Job: let the user read three small figure wheels inside a pipette, and keep fingers and splashes off them.

- It sits in a polycarbonate cover plate, 1.2 mm thick, with an opening 7 mm wide and 18.5 mm tall.
- The plate's outside is part of a cylinder of 9.5 mm radius with a vertical axis. The window must continue it without a step.
- Behind the plate there is a clear space 9.4 mm wide.
- The nearest moving gear teeth are 2.5 mm behind the outside surface.
- It is fitted from behind and must not push through when pressed from inside or come loose when wiped.
- Environment: 70% ethanol; steam at 121 °C for 20 minutes.
- 50,000 a year.

To read figures at a slant, the window should be clear, even and close to them. It is moulded in polycarbonate in a polished mould, the same resin as the plate, so that it can be welded ultrasonically with no glue to cloud it.

The pane is 6.8 × 18.3 mm, leaving 0.1 mm all round in the opening, and its face has the plate's 9.5 mm radius. Behind the plate it widens to 9 mm. This forms a 1 mm thick flange that laps the plate by 1 mm on each long side, gives the weld its land, and stops the pane from passing outward. Smooth lands would have no ridge to melt first, and their weld could not be relied on. Each land therefore has an energy director along its full length: a 60° ridge, 0.3 mm high, in the middle of the 1 mm lap and pointing straight at the plate, the way the pane is pressed in. Welding melts it down and brings the lands up to the plate.

Pane and flange together are 2.2 mm deep, which leaves 0.3 mm to the gear teeth. The inner face is curved about the same axis as the outer one, so the thickness stays even across the view. The gate is on the edge of the flange, where the plate hides it.

The part in build123d (millimetres):

```python
"""Window, drawn as moulded, with its energy directors.

Z points up and +X out through the window. The origin is on the pipette's axis at the foot of the handle:
the pane's middle is 68.7 above it, and the axis of its curved faces stands at x = 11.5.
The pane is in its welded place, so the ridges reach into the plate by what melts.
"""

from build123d import *

HIGH_FRONT = (11.5, 9.5)
APRON_WALL = 2.2
PLATE_T = 1.2
WINDOW_W, WINDOW_L, WINDOW_H, WINDOW_LAP = 7, 18.5, 68.7, 1
RIDGE_H = 0.3  # energy director, 60 degrees at its tip


def level(h):
    return Plane.XY.offset(h)


front_x, front_r = HIGH_FRONT
land_x = front_x + ((front_r - PLATE_T) ** 2 - ((WINDOW_W + WINDOW_LAP) / 2) ** 2) ** 0.5  # the land at the middle of the lap
ridge_root = 2 * RIDGE_H / 3 ** 0.5  # half the ridge's width at its root, which lies inside the flange
with BuildPart() as window:
    with BuildSketch(level(WINDOW_H - WINDOW_L / 2 + 0.1)):
        with Locations((front_x, 0)):
            Circle(front_r)
        Rectangle(60, WINDOW_W - 0.2, mode=Mode.INTERSECT)
        with Locations((front_x, 0)):
            Circle(front_r - PLATE_T)
            Circle(front_r - APRON_WALL, mode=Mode.SUBTRACT)
        with Locations((front_x + front_r, 0)):
            Rectangle(front_r, WINDOW_W + 2 * WINDOW_LAP, mode=Mode.INTERSECT)
        with Locations((land_x, 0)), GridLocations(0, WINDOW_W + WINDOW_LAP, 1, 2):  # an energy director on each land
            Polygon((RIDGE_H, 0), (-RIDGE_H, ridge_root), (-RIDGE_H, -ridge_root), align=None)
    extrude(amount=WINDOW_L - 0.2)

result = window.part
```
